- Closes the end of a pivot in a forked lug, under the head of one M16 cap screw.
- Datum: the lug's outer face, on the pivot's axis.
- A sleeve, 50 mm outside and 40 inside, ends 0.3 mm proud of that face. The screw must press on this sleeve, which clamps a bearing's inner ring.
- The pivot shaft ends 1 mm below the face.
- The screw's head is 24 mm across.
- The lug's bore is 50 mm, in a machined recess 72 mm across.
- A clamp force of 20 kN is enough, as the working load runs square to the pivot.
- Dusty air, no oil. 1,500 a year.

A flat disc does the job: it bridges from the screw head to the sleeve. At 66 mm across it fits the 72 mm recess and overlaps the 50 mm bore by 8 mm all round, so the sleeve cannot work out past it. Because the sleeve stands 0.3 mm proud, the force goes into the sleeve and not into the lug.

The disc bends between head and sleeve, over about 12 mm. In S235, 6 mm thick, it turns plastic at about 2π × 2,115 N × 24 / 12 = 27 kN. That covers the 20 kN asked, but not the full preload of a high-strength M16, so the tightening torque must be limited. In S235 no torque does this safely: 65 N m gives 65 / (0.2 × 0.016) = 20 kN with a dry thread, the least that is asked, but 65 / (0.15 × 0.016) = 27 kN with an oiled one, all that the disc bears.

So the steel must change to S355; the shape stays. The disc then turns plastic at about 2π × 3,195 N × 24 / 12 = 40 kN, and the screw is tightened to 80 N m. That gives 80 / (0.2 × 0.016) = 25 kN with a dry thread, and 80 / (0.15 × 0.016) = 33 kN with an oiled one.

The hole is 17.5 mm. The disc is laser cut, tumbled to take off the burr, and zinc plated.

CAD program (build123d, mm):

```python
"""Eye washer. z = 0 is its underside, which lies on the sleeve's end, 0.3 mm outside the lug's face."""

import math
from dataclasses import dataclass, replace
from build123d import *

DRAFT = 2
PITCH = {3: 0.5, 4: 0.7, 5: 0.8, 6: 1, 8: 1.25, 10: 1.5, 12: 1.75, 16: 2, 24: 3}
CLEARANCE = {3: 3.2, 4: 4.5, 5: 5.5, 6: 6.6, 8: 9, 10: 11, 12: 13.5, 16: 17.5, 24: 30}
HEAD_SEAT = {5: 10, 6: 12, 8: 15, 10: 18, 12: 22, 16: 28, 24: 50}
CENTRE = ((0, 0),)


def up(z):
    return Pos(0, 0, z)


def polar(r, angle, about=(0, 0)):
    return about[0] + r * math.cos(math.radians(angle)), about[1] + r * math.sin(math.radians(angle))


def grid_of(xs, ys):
    return tuple((x, y) for k, x in enumerate(xs) for y in (ys if k % 2 == 0 else ys[::-1]))


def corners(x, y):
    return grid_of((-x, x), (-y, y))


@dataclass(frozen=True)
class Cut:
    """A machined feature. Its mouth lies in the plane "at", whose z points out of the metal."""
    name: str
    kind: str  # face, flat, rim, slot, bore, seat, spigot, drill, ream or tap
    at: Location
    d: float  # of a flat or slot: twice its corner radius; of a rim: its width
    depth: float
    points: tuple = CENTRE
    core: float = 0  # the diameter that is open before the cut; of a spigot: that of the face round its foot
    lead: float = 0  # chamfer at the mouth
    size: tuple = ()  # length and width of a flat or slot; the corner circles of a rim
    fine: float = 0  # pitch of a fine thread

    @property
    def pitch(self):
        return self.fine or PITCH[self.d]

    @property
    def drilled(self):
        """Depth of the hole under a thread."""
        return self.depth + 2 * self.pitch

    def places(self):
        return [self.at * Pos(x, y) for x, y in self.points]


def seat(name, at, d, height, points=CENTRE):
    return Cut(name, "seat", at * up(height), d, height, points)


@dataclass(frozen=True)
class Screws:
    """A set of screws. "at" lies on the tapped face, with z toward the heads."""
    name: str
    at: Location
    points: tuple
    m: int
    length: int
    grip: float

    def on(self, place, name=None):
        return replace(self, at=place * self.at, name=name or self.name)

    def tapped(self, depth=None):
        return Cut(self.name, "tap", self.at, self.m, depth or math.ceil(self.length - self.grip + 1.5 * PITCH[self.m]), self.points)

    def clear(self, over=0):
        return Cut(self.name, "drill", self.at * up(self.grip + over), CLEARANCE[self.m], self.grip + over + 1, self.points)

    def seats(self, height):
        return seat(self.name + " seat", self.at * up(self.grip), HEAD_SEAT[self.m], height, self.points)

    def heads(self):
        return [self.at * Pos(x, y, self.grip) for x, y in self.points]


FORK_HALF = 62
EYE_SLEEVE_END = FORK_HALF + 0.3
EYE_WASHER_D, EYE_WASHER_T = 66, 6
EYE_SCREW = Screws("Eye shaft screw", up(FORK_HALF - 1), CENTRE, 16, 35, EYE_SLEEVE_END + EYE_WASHER_T - FORK_HALF + 1)


def tangent_angle(a, b):
    """Direction from the middle of circle a to where the outer tangent to circle b touches it."""
    return math.degrees(math.atan2(b[1] - a[1], b[0] - a[0]) - math.acos((a[2] - b[2]) / math.dist(a[:2], b[:2])))


def outline(points):
    """A polygon; a third number rounds that corner."""
    if sum(a[0] * b[1] - a[1] * b[0] for a, b in zip(points, [*points[1:], points[0]])) < 0:
        points = points[::-1]
    with BuildSketch() as sketch:
        with BuildLine():
            Polyline(*[p[:2] for p in points], close=True)
        make_face()
        for p in points:
            if len(p) > 2 and p[2]:
                fillet(sketch.vertices().sort_by_distance((*p[:2], 0))[0], p[2])
    return sketch.face()


def oblong(length, width, r):
    return outline([(x, y, r) for x, y in corners(length / 2, width / 2)])


def disc(r):
    return Face(Wire.make_circle(r))


def belt(circles, inset=0):
    """The outline that a belt takes round circles (x, y, radius), which are listed anticlockwise."""
    turns = [tangent_angle(a, b) for a, b in zip(circles, circles[1:] + circles[:1])]
    with BuildSketch() as sketch:
        with BuildLine():
            for a, b, arrive, leave in zip(circles, circles[1:] + circles[:1], turns[-1:] + turns, turns):
                CenterArc(a[:2], a[2] - inset, arrive, (leave - arrive) % 360)
                Line(polar(a[2] - inset, leave, a), polar(b[2] - inset, leave, b))
        make_face()
    return sketch.face()


def boss(shape, at, height, lean=DRAFT, edge=0):
    """The flat shape drawn along z of "at", up or down, with draft and a rounded far edge."""
    with BuildPart() as part:
        extrude(shape, abs(height), dir=(0, 0, 1))
        if lean:
            draft(part.faces().sort_by(Axis.Z)[1:-1], Plane.XY, lean)
        if edge:
            fillet(part.faces().sort_by(Axis.Z)[-1].edges(), edge)
    return at * (part.solid() if height > 0 else part.solid().mirror(Plane.XY))


def revolved(profile, at=Location()):
    """A half section (r, z) turned about z of "at"."""
    with BuildPart() as part:
        revolve(Plane.XZ * outline(profile), Axis.Z)
    return at * part.solid()


def cutter(cut):
    """The room that one machined feature takes away."""
    r = cut.d / 2
    if cut.kind == "slot":
        return boss(belt(tuple((way * (cut.size[0] / 2 - r), 0, r) for way in (1, -1))), up(-cut.depth), cut.depth + 1, 0)
    if cut.kind == "flat":
        return boss(oblong(*cut.size, r), up(-cut.depth), cut.depth, 0)
    if cut.kind == "rim":
        return boss(belt(cut.size, -1), up(-cut.depth), cut.depth, 0)
    if cut.kind == "spigot":
        return revolved([(r - cut.lead, 0), (cut.core / 2, 0), (cut.core / 2, -cut.depth), (r, -cut.depth), (r, -cut.lead)])
    mouth = [(r + cut.lead, 0), (r, -cut.lead)] if cut.lead else [(r, 0)]
    floor = [(r - cut.pitch / 2, -cut.depth), (r - cut.pitch / 2, -cut.drilled), (0, -cut.drilled)] if cut.kind == "tap" else [(0, -cut.depth)]
    if cut.kind == "ream":
        floor = [(r - 0.15, -cut.depth), (r - 0.15, -cut.depth - 1), (0, -cut.depth - 1)]
    return revolved([(0, 0), *mouth, (r, -cut.depth), *floor])


def machine(*cuts):
    """Takes the features out of the piece that is being built."""
    if cuts:
        add([place * room for cut in cuts for room in [cutter(cut)] for place in cut.places()], mode=Mode.SUBTRACT)


def plate(shape, thickness, *holes, cuts=()):
    """holes: (diameter, points), or a set of screws that pass through."""
    with BuildPart() as part:
        with BuildSketch():
            add(shape)
            for d, points in [(CLEARANCE[h.m], h.points) if isinstance(h, Screws) else h for h in holes]:
                with Locations(*points):
                    Circle(d / 2, mode=Mode.SUBTRACT)
        extrude(amount=thickness)
        machine(*cuts)
    return part.part


result = plate(disc(EYE_WASHER_D / 2), EYE_WASHER_T, EYE_SCREW)
```
